The left tool holder of a cutting head turns in this housing, 300 a year. From the holder's axis at the underside (x outward, y to the gantry, z up), it takes two 65 x 7 mm bearings at z 7 and 49, a 4 mm lobed retainer below (M4 at ±26, ±26), and a carriage behind y 60, whose 46 mm wide nut seat, centred on x -4, reaches y 46 (M4 at x -31.5 and 23.5, z 55; from the inner side at y 51, z 24 and 44; 4 mm dowel at 29, 65). A 28 mm wide support passes below at x -4, behind y 52.5; the inner side takes a shelf above z 51, a laser clamp, a 5 mm stop pin at z 28 and an M5 switch at 147 degrees, z 44; a 5 mm rod stands at (28, 27) and takes 102 N at 61 mm above the top, z 59; and a 9 mm spring at (31.5, 54) pulls up with 45 N. The outer side takes a cable tie mount (M4 at y 27, z 43), and the underside has four M3 holes for accessories at (±32, ±32).

Both bearings must share one axis, so they sit in a single 65 mm bore, cut from below up to a 61 mm shoulder at z 56. The retainer closes it, flush in a recess 4 mm deep. I mill the housing from a 6061 block, because 300 a year of one hand would not pay for a die. At 76 mm wide it keeps 5.5 mm of wall beside the bore.

Behind y 60 only a 4 mm lip remains under the carriage. It holds the dowel's hole and has a 28.6 mm notch, so the housing can pass the support. The inner side steps out to x -46.5 for the laser clamp and stops at z 51 to leave room for the shelf.

The rod is pressed 12 mm deep into a hole 0.02 mm under size. The spring hangs in a 9.5 mm well on an M3 cross screw; a clearance bore keeps that screw's plain shank, not its thread, under the hook. The switch's thread has a 12 mm recess for a box spanner.

The part in CadQuery (millimetres):

```python
"""Left housing: drawn with x outward, then mirrored, so that outward is -X in the result."""

import math
import cadquery as cq

RIGHT = (1, 0, 0)
LEFT = (-1, 0, 0)
BACK = (0, 1, 0)
UP = (0, 0, 1)
DOWN = (0, 0, -1)
SIDES = (-1, 1)
LEAD_IN = 0.5
TIGHT = 0.02
PITCH = {2.5: 0.45, 3: 0.5, 4: 0.7, 5: 0.8}
CLEARANCE = {2.5: 2.9, 3: 3.4, 4: 4.5, 5: 5.3}
COUNTERBORE = {3: 6, 4: 7.5}
SCREW_X = 65
SCREW_OUT = 37
SUPPORT_W = 28
SUPPORT_NOSE = 10.5
BRACKET_W = 42
POST_T = 8
SPRING_PIN_Y = -9
SPRING_PIN_REACH = 6.5
TOOL_X = 69
TOOL_OUT = 100
NUT_X, NUT_Y = SCREW_X - TOOL_X, TOOL_OUT - SCREW_OUT
HOUSING_W, HOUSING_H, HOUSING_R, HOUSING_BACK = 76, 59, 7, 76
HALF = HOUSING_W / 2
LEDGE_X, LEDGE_Y, LEDGE_H, LIP_H = -46.5, 38.5, 51, 4
NOTCH_W, NOTCH_Y = SUPPORT_W + 0.6, NUT_Y - SUPPORT_NOSE - 1
CARRIAGE_FRONT = 60
SEAT_W = 46
SEAT_Y = 46
SEAT_PLAY = 0.5
SEAT_ROOM_R = 6.5
BACK_SCREWS = [(NUT_X + s * 27.5, CARRIAGE_FRONT, 55) for s in SIDES]
SIDE_SCREWS, SIDE_SCREW_GRIP = [(NUT_X - SEAT_W / 2, 51, z) for z in (24, 44)], 14
DOWEL = (29, 65)
DOWEL_D = 4
SLEEVE_BEARING, SLEEVE_BEARING_ZS = (50, 65, 7), (7, 49)  # 6810
BORE_TOP = SLEEVE_BEARING_ZS[1] + SLEEVE_BEARING[2]
OUTER_SHOULDER = 61
RETAINER_D, RETAINER_T, RETAINER_SCREW, RETAINER_LOBE, RETAINER_PLAY = 72, 4, 26, 5.5, 0.2
RETAINER_SCREWS = [(i * RETAINER_SCREW, k * RETAINER_SCREW, 0) for i in SIDES for k in SIDES]
ACCESSORY_HOLES = [(i * 32, k * 32, 0) for i in SIDES for k in SIDES]
HOME_Z = 44
HOME_ANGLE = 147
HOME_SEAT_R = 42
HOME_D = 5
HOME_RECESS = 12
SHELF_SCREWS = [(-HALF, y, 55) for y in (23, 39.5)]
STOP_Z = 28
STOP_D = 5
STOP_POCKET_D = 7.2
STOP_POCKET = 3.5
BOSS_SCREW = 8.6
ROD = (28, 27)
ROD_D = 5
ROD_SEAT = 12
LIFT_SPRING = (NUT_X + BRACKET_W / 2 + POST_T + SPRING_PIN_REACH, NUT_Y + SPRING_PIN_Y)
SPRING_WELL_D, SPRING_WELL_Z, ANCHOR_Z = 9.5, 2, 6
ANCHOR_D = 3
ANCHOR_SHANK = 12
ANCHOR_MOUTH, ANCHOR_RELIEF = (HALF, LIFT_SPRING[1], ANCHOR_Z), ANCHOR_SHANK + 0.5  # behind this, 2 d of thread run through
TIE_MOUNT = (HALF, 27, 43)
LASER_SCREWS = [(LEDGE_X, 55.5, z) for z in (7, 16)]


def polar(r, angle, z=0):
    return (r * math.cos(math.radians(angle)), r * math.sin(math.radians(angle)), z)


def moved(points, way, by=1):
    return [(cq.Vector(p) + cq.Vector(way) * by).toTuple() for p in points]


def slab(x0, x1, y0, y1, z0, z1):
    return cq.Workplane("XY", origin=(x0, y0, z0)).box(x1 - x0, y1 - y0, z1 - z0, centered=False)


def drill(body, mouths, way, d, depth, lead_in=0):
    """Holes into a face that looks the given way."""
    for p in mouths:
        body = body.cut(cq.Workplane(cq.Plane(origin=p, normal=way)).circle(d / 2).extrude(-depth))
        if lead_in:
            body = body.cut(
                cq.Workplane(
                    obj=cq.Solid.makeCone(d / 2 + lead_in, d / 2, lead_in, cq.Vector(p), cq.Vector(way) * -1)
                )
            )
    return body


def tap(body, mouths, way, d, depth):
    """Blind threads, with the core hole two pitches deeper."""
    body = drill(body, mouths, way, d, depth)
    return drill(body, mouths, way, d - PITCH[d], depth + 2 * PITCH[d])


def counterbore(body, seats, way, d, grip, above):
    """Holes for cap screws whose heads bear at the given points."""
    body = drill(body, seats, way, CLEARANCE[d], grip)
    return drill(body, moved(seats, way, above), way, COUNTERBORE[d], above)


def retainer_outline(play=0):
    """A disc with four lobes, joined by tangent lines."""
    disc, lobe = RETAINER_D / 2 + play, RETAINER_LOBE + play
    reach = RETAINER_SCREW * math.sqrt(2)
    swing = math.degrees(math.acos((disc - lobe) / reach))
    outline = cq.Workplane("XY").moveTo(*polar(disc, 45 - swing)[:2])
    for angle in range(45, 360, 90):
        centre = cq.Vector(polar(reach, angle))
        start = centre + cq.Vector(polar(lobe, angle - swing))
        end = centre + cq.Vector(polar(lobe, angle + swing))
        outline = (
            outline.lineTo(start.x, start.y)
            .threePointArc(polar(reach + lobe, angle)[:2], (end.x, end.y))
            .lineTo(*polar(disc, angle + swing)[:2])
            .threePointArc(polar(disc, angle + 45)[:2], polar(disc, angle + 90 - swing)[:2])
        )
    return outline.close()


home_way = polar(1, HOME_ANGLE)

housing = (
    cq.Workplane("XY")
    .polyline(
        [
            (-HALF, -HALF),
            (HALF, -HALF),
            (HALF, HOUSING_BACK),
            (LEDGE_X, HOUSING_BACK),
            (LEDGE_X, LEDGE_Y),
            (-HALF, LEDGE_Y),
        ]
    )
    .close()
    .extrude(HOUSING_H)
    .edges("|Z and <Y")
    .fillet(HOUSING_R)
    .edges(cq.selectors.NearestToPointSelector((-HALF, LEDGE_Y, HOUSING_H / 2)))
    .fillet(3)
)
housing = housing.cut(slab(LEDGE_X, -HALF, 0, HOUSING_BACK, LEDGE_H, HOUSING_H))
# room for the carriage above the lip
housing = housing.cut(slab(LEDGE_X, HALF, CARRIAGE_FRONT, HOUSING_BACK, LIP_H, HOUSING_H))
housing = housing.cut(
    slab(
        NUT_X - SEAT_W / 2,
        NUT_X + SEAT_W / 2 + SEAT_PLAY,
        SEAT_Y - SEAT_ROOM_R,
        HOUSING_BACK,
        LIP_H,
        LIP_H + HOUSING_H,
    )
    .edges("|Z")
    .fillet(SEAT_ROOM_R)
)
housing = housing.cut(
    slab(NUT_X - NOTCH_W / 2, NUT_X + NOTCH_W / 2, NOTCH_Y, HOUSING_BACK + 5, 0, LIP_H)
    .edges("|Z")
    .fillet(3.5)
)
# the sleeve's bore
housing = housing.cut(retainer_outline(RETAINER_PLAY).extrude(RETAINER_T))
housing = drill(housing, [(0, 0, RETAINER_T)], DOWN, SLEEVE_BEARING[1], BORE_TOP - RETAINER_T, LEAD_IN)
housing = drill(housing, [(0, 0, HOUSING_H)], UP, OUTER_SHOULDER, HOUSING_H - BORE_TOP)
housing = tap(housing, moved(RETAINER_SCREWS, UP, RETAINER_T), DOWN, 4, 9.5)
housing = tap(housing, ACCESSORY_HOLES, DOWN, 3, 6)
housing = drill(housing, [(*DOWEL, 0)], DOWN, DOWEL_D, LIP_H, LEAD_IN)
# top and back
housing = drill(housing, [(*ROD, HOUSING_H)], UP, ROD_D - TIGHT, ROD_SEAT + 0.5, 0.3)
housing = drill(housing, [(*LIFT_SPRING, HOUSING_H)], UP, SPRING_WELL_D, HOUSING_H - SPRING_WELL_Z, LEAD_IN)
housing = tap(housing, BACK_SCREWS, BACK, 4, 7.5)
# inner side
housing = counterbore(housing, moved(SIDE_SCREWS, LEFT, SIDE_SCREW_GRIP), LEFT, 4, SIDE_SCREW_GRIP, 6)
housing = tap(housing, SHELF_SCREWS, LEFT, 3, 7)
housing = tap(housing, LASER_SCREWS, LEFT, 3, 6)
housing = drill(housing, [(-HALF, 0, STOP_Z)], LEFT, STOP_POCKET_D, STOP_POCKET)
housing = drill(housing, [(-HALF, 0, STOP_Z)], LEFT, STOP_D + 0.1, HALF)
housing = drill(housing, [(-HALF, 0, STOP_Z + s * BOSS_SCREW) for s in SIDES], LEFT, 2.5, HALF)
housing = drill(
    housing, [polar(HOME_SEAT_R + HOME_RECESS, HOME_ANGLE, HOME_Z)], home_way, HOME_RECESS, HOME_RECESS
)
housing = drill(housing, [polar(HOME_SEAT_R, HOME_ANGLE, HOME_Z)], home_way, HOME_D, HOME_SEAT_R)
# outer side
housing = drill(housing, [ANCHOR_MOUTH], RIGHT, ANCHOR_D, HALF)
housing = drill(housing, [ANCHOR_MOUTH], RIGHT, CLEARANCE[ANCHOR_D], ANCHOR_RELIEF)
housing = tap(housing, [TIE_MOUNT], RIGHT, 4, 7)

result = housing.mirror("YZ")
```
